- Needed: a part that keeps sixteen 9.525 mm balls evenly spaced on a 90 mm circle while they roll between two hardened plates.
- The plates are 127 mm across. Their faces are 7.92 mm apart in normal running and 9.52 mm when the clutch has tripped.
- One plate has a boss, 65.75 mm in diameter and 7.5 mm long, that passes through the middle and can centre the part. A 0.5 mm fillet joins the boss to the plate's face.
- It turns at half the relative speed of the plates, up to 225 rpm, and only during a slip.
- It must never be pinched between the plates, which carry several kN.
- There is no seal, so it should also help to keep grease around the balls.
- 300 a year.

A thin cage would space the balls but leave the grease an open way out. I fill the gap instead, with a flat ring 7.5 mm thick and 127 mm across. At the plates' closest there is still 0.42 mm between the faces to spare. The fillet of the boss takes some of that: with the bore hard against the boss, its 0.2 mm chamfer meets the 0.5 mm fillet 0.3 mm short of the face. That leaves 0.12 mm of play at worst, so the ring isn't pinched.

The 66 mm bore runs on the boss with 0.25 mm of play. The ball holes are 9.7 mm, a stock drill size, which leaves each ball 0.17 mm to roll freely. Between neighbouring holes there is 7.9 mm of steel.

The ring is turned from a slice of thick tube, which wastes less than solid bar, and drilled in a jig. It rubs on hardened faces and balls, so it is 16MnCr5, case-hardened and then ground flat. Small 0.2 mm chamfers break the edges without opening the seams.

CAD program (CadQuery, mm):

```python
"""Cage plate."""

import cadquery as cq

SEAM = 0.2
BALLS = 16
BALL_CIRCLE = 90
BODY_D = 127
CAGE_T = 7.5
CAGE_BORE = 66
CAGE_HOLE = 9.7

cage = (
    cq.Workplane("XY")
    .circle(BODY_D / 2)
    .circle(CAGE_BORE / 2)
    .extrude(CAGE_T)
    .edges("%CIRCLE")
    .chamfer(SEAM)
    .faces(">Z")
    .workplane(origin=(0, 0, 0))
    .polarArray(BALL_CIRCLE / 2, 0, 360, BALLS)
    .hole(CAGE_HOLE)
)

result = cage
```
